We need the button that switches a small toy aircraft on and off. It passes a finger's push through the top cover to a tactile switch on the board below.

Take the top of the switch's plunger as zero, on the centre line. The plunger is 3.5 mm across, moves 0.25 mm and needs 1.6 N. The cover has a round hole of 10.0 mm. Its underside there is 2.58 mm above the plunger and its outer face 3.5 mm. That face is the floor of a shallow dish, so a fingertip can reach a little way in.

The button is set on the plunger before the cover goes on over it, and it must not fall out afterwards. No tolerance may leave the switch held down. Indoor use, children's hands, 100,000 a year.

The button has to stay in the cover, reach the plunger and never press it by itself.

It is an ABS injection moulding, parted on top of its flange. The body is 9.6 mm across in the 10.0 mm hole, so it has 0.2 mm all round. The flange is 11.6 mm across and can't pass the hole. It sits 0.4 mm below the cover's underside. With the stem resting on the plunger, that 0.4 mm is the play that tolerances may use up before the cover presses the switch.

The top stands 0.8 mm above the dish's floor, so 0.55 mm is still proud after the full 0.25 mm of travel. Its upper edge is rounded by 0.5 mm.

The inside is hollow, with walls of about 1.1 mm, so that the thick head doesn't sink. A stem 1.8 mm across at its tip runs down the middle and meets the plunger on its centre. Its root is 1.9 mm thick under a top of 1.05 mm, so a slight sink mark can still show there; it doesn't affect the push.

The part in FreeCAD (millimetres):

```python
"""Power button. z points up from the aircraft's axle; the top of the switch's plunger, the brief's zero, lies at z = 15.1."""

import math
import FreeCAD as App
import Part
from FreeCAD import Vector

WALL, STOUT_WALL = 0.92, 1.05  # covers are as thin as ABS fills; what carries something is stouter
BUTTON_D = 9.6
BUTTON_PAD_D = 7.5
BUTTON_TOP = 19.4
BUTTON_DISH_Z = 18.6
KEY_PLAY = 0.4
BOARD_Z, BOARD_THICK = 10, 0.8
SWITCH_HEIGHT = 4.3


def tan(degrees):
    return math.tan(math.radians(degrees))


def post(x, y, root, tip, d, draft):
    """A round post or core pin, d across at its tip."""
    height, base, axis = abs(tip - root), Vector(x, y, root), Vector(0, 0, tip - root)
    if draft:
        return Part.makeCone(d / 2 + height * tan(draft), d / 2, height, base, axis)
    return Part.makeCylinder(d / 2, height, base, axis)


BUTTON_FLANGE_Z = BUTTON_DISH_Z - WALL - KEY_PLAY
SWITCH_TOP = BOARD_Z + BOARD_THICK + SWITCH_HEIGHT

button = post(0, 0, BUTTON_FLANGE_Z, BUTTON_TOP - 0.2, BUTTON_D - 0.1, 1.5)
button = button.makeFillet(0.5, [e for e in button.Edges if e.CenterOfMass.z > BUTTON_TOP - 0.3])
button = button.fuse(post(0, 0, BUTTON_TOP - 0.2, BUTTON_TOP, BUTTON_PAD_D - 0.2, 30))
button = button.fuse(post(0, 0, BUTTON_FLANGE_Z, BUTTON_FLANGE_Z - STOUT_WALL, BUTTON_D + 2, 0)).removeSplitter()
button = button.cut(post(0, 0, BUTTON_FLANGE_Z - STOUT_WALL, BUTTON_TOP - STOUT_WALL, BUTTON_D - 2.3, 2))
button = button.fuse(post(0, 0, BUTTON_TOP - STOUT_WALL, SWITCH_TOP, 1.8, 1)).removeSplitter()

result = button
Part.show(result)
```
